This wall closes one end of a vehicle's electrical box, and most of the cables enter through it. 20 a year.

Datum: the middle of the box's bottom edge; y across, z up, x outward from the box's end.

- The box is a 2 mm steel trough, 650 wide and 305 high. Its side flanges reach out to y = ±351 at the top.
- A lid closes on a foam gasket, which needs a level seat at z = 305 from x = 4 to 26. Two M6 press-in nuts, for 8.7 mm holes, belong at x = 15, y = ±170.
- Cables: two of 16 mm, six of 12 and twelve of 7. Their glands are M25, M20 and M16, with inside nuts 32, 27 and 21 across flats.
- They arrive through a frame window from y = -155 to 155, z = 179 to 353.
- Equipment inside stands up to z = 140.
- Splash-proof to IP44.

The wall needs a flat face for twenty glands and a level seat for the gasket, so one sheet with one fold does it. It is laser-cut from 2 mm S235, folded with a 2 mm inside radius, welded to the trough's end and coated with it.

It is 702 wide and 305 high, which also covers the ends of the side flanges. The top flange reaches out to x = 26 and carries the gasket's seat across the end. The fold's outside radius of 4 leaves a vee against the end of each side flange, 4 wide at the top, and the gasket crosses it; foam alone would leak there. So both vees are filled with weld and ground flush at z = 305 before coating. Two 8.7 mm holes in the top flange take the press-in nuts.

The gland holes are 25.2, 20.2 and 16.2 mm. They stand in three rows at z = 202, 242 and 280, on a pitch of 38 across. The largest nut is 37 over its corners, so it just turns on that pitch.

All holes lie within 144 of the middle, inside the window's width, so the cables run straight in. The lowest hole's edge is at about z = 192, some 50 above the equipment.

The part in OpenSCAD (millimetres):

```openscad
// Box rear wall.

$fn = 96;

FLOOR_T = 6;
FLOOR_Z = 40;
FLOOR_TOP = FLOOR_Z + FLOOR_T;
BOX_L = 540;
BOX_W = 650;
BOX_H = 305;
BOX_T = 2;
BOX_FLANGE = 26;
GLAND_PITCH = 38;
GLAND_ROWS = [248, 288, 326];
POWER_D = 16;
PHASE_D = 12;
SIGNAL_D = 7;
GLAND_SIZES = [[SIGNAL_D, 16], [PHASE_D, 20], [POWER_D, 25]];  // cable, thread
eps = 0.1;

END_NUTS = [for (j = [-1, 1]) [(BOX_L + BOX_FLANGE + 4) / 2, j * 340 / 2]];

// column, row, cable
REAR_GLANDS = [
    [1.5, 0, PHASE_D],    // left_u
    [2.5, 0, PHASE_D],    // left_v
    [3.5, 0, PHASE_D],    // left_w
    [-3.5, 0, PHASE_D],   // right_u
    [-2.5, 0, PHASE_D],   // right_v
    [-1.5, 0, PHASE_D],   // right_w
    [0.5, 1, POWER_D],    // plus
    [-0.5, 1, POWER_D],   // minus
    [0.5, 0, SIGNAL_D],   // left_brake
    [-0.5, 0, SIGNAL_D],  // right_brake
    [2.5, 1, SIGNAL_D],   // left_encoder
    [-2.5, 1, SIGNAL_D],  // right_encoder
    [-3.5, 1, SIGNAL_D],  // rear_scanner
    [-1.5, 1, SIGNAL_D],  // rear_stop
    [1.5, 1, SIGNAL_D],   // beacon
    [3.5, 1, SIGNAL_D],   // data
    [-1, 2, SIGNAL_D],    // aerial
    [-3, 2, SIGNAL_D],    // rear_data
    [2, 2, SIGNAL_D],     // interlock
    [3, 2, SIGNAL_D]      // release
];
end = -1;

function arc(r, at, from, to, steps = 24) =
    [for (i = [0 : steps])
        let (a = from + (to - from) * i / steps)
        at + r * [cos(a), sin(a)]];

// Round hole from z0 to z1, open at both ends.
module hole(d, z0, z1) {
    translate([0, 0, z0 - eps])
        cylinder(d = d, h = z1 - z0 + 2 * eps);
}

// Section of the folded sheet: t is its thickness, r the inside radius.
module folded(t, r) {
    bend = [r + t, BOX_H - r - t];
    polygon(concat(
        [[BOX_FLANGE, BOX_H]],
        arc(r + t, bend, 90, 180),
        [[0, 0], [t, 0]],
        arc(r, bend, 180, 90),
        [[BOX_FLANGE, BOX_H - t]]
    ));
}

module wall() {
    difference() {
        rotate([90, 0, 0])
            linear_extrude(height = BOX_W + 2 * BOX_FLANGE, center = true)
                folded(BOX_T, BOX_T);

        for (p = END_NUTS)
            translate([p[0] - BOX_L / 2, p[1], 0])
                hole(8.7, BOX_H - BOX_T, BOX_H);

        for (gland = REAR_GLANDS)
            translate([0, end * gland[0] * GLAND_PITCH, GLAND_ROWS[gland[1]] - FLOOR_TOP])
                rotate([90, 0, 90])
                    hole(lookup(gland[2], GLAND_SIZES) + 0.2, 0, BOX_T);
    }
}

wall();
```
